Both antennas of a small drone mount at the tail of its top plate. Origin midway between two M2 frame screws at x = ±8.5, on the plate's top; y aft.

- Spare plate holes: 2.2 mm at (±5, 3.2). They should hold the bracket until the screws go in.
- The plate ends at y = 5.5, with a 4 mm slot open to the tail.
- Mast antenna: 3.1 mm stem, 3 g, leaning 32° aft. Its two 1.13 mm leads pass down the slot and can't be threaded, as they have plugs.
- Soft antenna carrier, 2 g with antenna: pockets 2.0 × 1.6 mm at x = ±7.95, z 0 to 1.6, from y = 14 to 20.4.
- Screen the tail opening below the plate down to z = −6 or lower, above a USB cover at −8.4. Leave 3 mm in the middle to reach a button.
- 250 g crashes; 10,000 a year.

The bracket has to grip a stem, spring a little and survive knocks, so it is moulded in PA6. The slanted mast seat is drilled afterwards, which saves an angled slide in the mould.

The base is 3.2 mm thick at the screws, with recesses for their heads. Two 2.3 mm pegs press into the 2.2 mm holes and hold it until the screws go in.

The mast stands in a 6.5 mm wide tower. Its seat is 3.0 mm for a 3.1 stem, and a 1.4 mm slit runs from the seat out through the back. The leads are laid in sideways, and the tower springs round the stem. Its grip in a crash needs a test.

Two arms narrow to 2.2 × 1.6 mm prongs for the carrier and end in heads that stand out 0.6 mm. A crash bends each prong with about 2.5 × 5 / 0.94 = 13 MPa.

Two flaps reach 6.5 mm down over the tail opening, 3.6 mm apart for the button.

The model, in build123d:

```python
"""Tail bracket. The brief's origin lies at y = 60 here; x and z are the brief's."""

import functools
import math
from build123d import *

DRAFT = 1.1
LEAN = math.tan(math.radians(DRAFT))
DOWN = (Align.CENTER, Align.CENTER, Align.MAX)


def both(*points):
    """The points and their mirror images across the centre plane."""
    return [(side * x, *rest) for x, *rest in points for side in (1, -1)]


M2_CLEAR = 2.2
TAIL_SCREW = (8.5, 60)
PLATE_END = 65.5
TAIL_PEG, TAIL_PEG_D, TAIL_PEG_L = (5, 63.2), 2.3, 2.2  # two pegs hold the tail bracket on the plate until its screws go in
BRACKET_FRONT, BRACKET_BACK, BRACKET_H, BRACKET_RIDGE, BRACKET_HEEL = 57.2, 68, 3.2, 61.5, 0.8
BRACKET_EDGE = [(10.2, BRACKET_FRONT, 0.6), (11.6, 60.4, 2), (15.3, 60.8, 0.6), (15.3, 65, 1), (11, BRACKET_BACK, 1)]
BRACKET_POCKET_D, BRACKET_POCKET = 4.2, 1.3
SKIRT_W, SKIRT_H, SKIRT_SLOT = 17, 6.5, 3.6
TOWER_W, TOWER_FOOT, TOWER_L = 6.5, 58.5, 5.3
HORN_X = 7.95
HORN_ROWS = [(63, 4.3, 1.9), (BRACKET_BACK, 4.3, 2.2), (73.1, 2.8, 3.8)]  # y, width, top
PRONG_W = 2.2
PRONG_H = 1.6
PRONG_END = 80.4
BARB, BARB_L, BARB_TIP = 0.6, 2, (1.4, 1.2)  # each arm ends in a head that stands out all round
MAST_TILT = 32
MAST_SEAT, MAST_SLIT, SLIT_STARTS, SLIT_STEP = 3, 1.4, (61, 63), 3.1  # slit from the seat right through to the back: the leads are laid in, and the tower springs round the stem


def mirrored(half):
    """A whole outline from its +x half."""
    return [*half, *((-x, *rest) for x, *rest in reversed(half) if x)]


def outline(corners, plane=Plane.XY):
    """The face inside corners (x, y) or (x, y, radius)."""
    points, bends, edges = [Vector(*c[:2]) for c in corners], [], []
    for k, corner in enumerate(corners):
        here, radius = points[k], corner[2] if len(corner) > 2 else 0
        back, ahead = (points[k - 1] - here).normalized(), (points[(k + 1) % len(points)] - here).normalized()
        half = math.radians(back.get_angle(ahead)) / 2
        run = radius / math.tan(half)
        bends.append((here + back * run, here + (back + ahead).normalized() * radius * (1 / math.sin(half) - 1), here + ahead * run) if radius else (here,))
    for bend, following in zip(bends, bends[1:] + bends[:1]):
        if len(bend) > 1:
            edges.append(Edge.make_three_point_arc(*bend))
        edges.append(Edge.make_line(bend[-1], following[0]))
    face = Face(Wire(edges))
    return plane.from_local_coords(face if face.normal_at().Z > 0 else -face)


def prism(*levels):
    """A solid with straight sides through outlines given as (z, corners)."""
    return Solid.make_loft([outline(corners, Plane.XY.offset(z)).outer_wire() for z, corners in levels], ruled=True)


def box_corners(x0, x1, y0, y1, radius=0):
    return [(x0, y0, radius), (x1, y0, radius), (x1, y1, radius), (x0, y1, radius)]


MAST_WAY = Vector(0, math.sin(math.radians(MAST_TILT)), math.cos(math.radians(MAST_TILT)))
MAST_ACROSS = Vector(0, MAST_WAY.Z, -MAST_WAY.Y)
TOWER_BROW = Vector(0, TOWER_FOOT, BRACKET_H) + MAST_WAY * TOWER_L
MAST_MOUTH = TOWER_BROW + MAST_ACROSS * TOWER_W / 2


def horn(x):
    """One of the two arms that carry the antenna holder, with its prong and head."""
    across = lambda y, corners: outline([(x + u, z) for u, z in mirrored(corners)], Plane.XZ.offset(-y)).outer_wire()
    arm = Solid.make_loft([across(y, [(width / 2, 0), (width / 2 - 0.1, top - 0.6), (width / 2 - 0.6, top)]) for y, width, top in HORN_ROWS], ruled=True)
    prong = Solid.make_loft([across(y, [(PRONG_W / 2, 0), (PRONG_W / 2, PRONG_H)]) for y in (HORN_ROWS[-1][0], PRONG_END)], ruled=True)
    head = Solid.make_loft([across(PRONG_END, [(PRONG_W / 2 + BARB, -BARB), (PRONG_W / 2 + BARB, PRONG_H + BARB)]),
                            across(PRONG_END + BARB_L, [(BARB_TIP[0] / 2, 0), (BARB_TIP[0] / 2, BARB_TIP[1])])], ruled=True)
    return [arm, prong, head]


def mast_slit():
    """Its lower and its upper part, which both begin inside the mast's seat."""
    blade = lambda start, *levels: prism(*((z, box_corners(-MAST_SLIT / 2 - lean, MAST_SLIT / 2 + lean, start - lean, BRACKET_BACK + 1)) for z, lean in levels))
    return [blade(SLIT_STARTS[0], (-1, 0.1), (SLIT_STEP, 0)), blade(SLIT_STARTS[1], (SLIT_STEP, 0), (9, 0.15))]


@functools.cache
def bracket_blank():
    """The bracket as moulded."""
    heel = MAST_MOUTH + MAST_ACROSS * TOWER_W / 2
    side = [(TOWER_FOOT - 1.6 * MAST_WAY.Y / MAST_WAY.Z, BRACKET_H - 1.6), (TOWER_BROW.Y, TOWER_BROW.Z), (heel.Y, heel.Z), (heel.Y + 0.2, 0.4), (TOWER_FOOT, 0.4)]
    tower = Solid.make_loft([outline([(y, z) for y, z in side]).outer_wire().transform_geometry(Matrix([[0, -k * LEAN, 1, k * (TOWER_W / 2 + BRACKET_H * LEAN)], [1, 0, 0, 0], [0, 1, 0, 0], [0, 0, 0, 1]])) for k in (-1, 1)], ruled=True)
    skirt_y = PLATE_END + 0.7
    with BuildPart() as bracket:
        with BuildSketch():
            add(outline(mirrored(BRACKET_EDGE)))
        extrude(amount=BRACKET_H, taper=DRAFT)
        with BuildSketch(Plane.YZ):
            Polygon((BRACKET_RIDGE, BRACKET_H), (BRACKET_BACK, BRACKET_HEEL), (BRACKET_BACK, BRACKET_H), align=None)
        extrude(amount=20, both=True, mode=Mode.SUBTRACT)
        add([tower, *horn(HORN_X), *horn(-HORN_X)])
        for x0, x1 in ((SKIRT_SLOT / 2, SKIRT_W / 2), (-SKIRT_W / 2, -SKIRT_SLOT / 2)):  # two flaps close the tail over the USB socket
            add(prism((-SKIRT_H, box_corners(x0 + 0.2, x1 - 0.2, skirt_y + 0.15, BRACKET_BACK - 0.35)), (0, box_corners(x0, x1, skirt_y, BRACKET_BACK - 0.2))))
        add(mast_slit(), mode=Mode.SUBTRACT)
        with Locations(*both(TAIL_PEG)):
            Cylinder(TAIL_PEG_D / 2, TAIL_PEG_L, align=DOWN)
        chamfer([edge for edge in bracket.edges().filter_by(GeomType.CIRCLE) if abs(edge.center().Z + TAIL_PEG_L) < 0.01], 0.4)
        with Locations(*((x, y, BRACKET_H) for x, y in both(TAIL_SCREW))):
            CounterBoreHole(M2_CLEAR / 2, BRACKET_POCKET_D / 2, BRACKET_POCKET, BRACKET_H)
    return bracket.part


blank = bracket_blank()
with BuildPart() as bracket:
    add(blank)
    with Locations(Plane(MAST_MOUTH, z_dir=MAST_WAY)):
        Hole(MAST_SEAT / 2, 10)

result = bracket.part
```
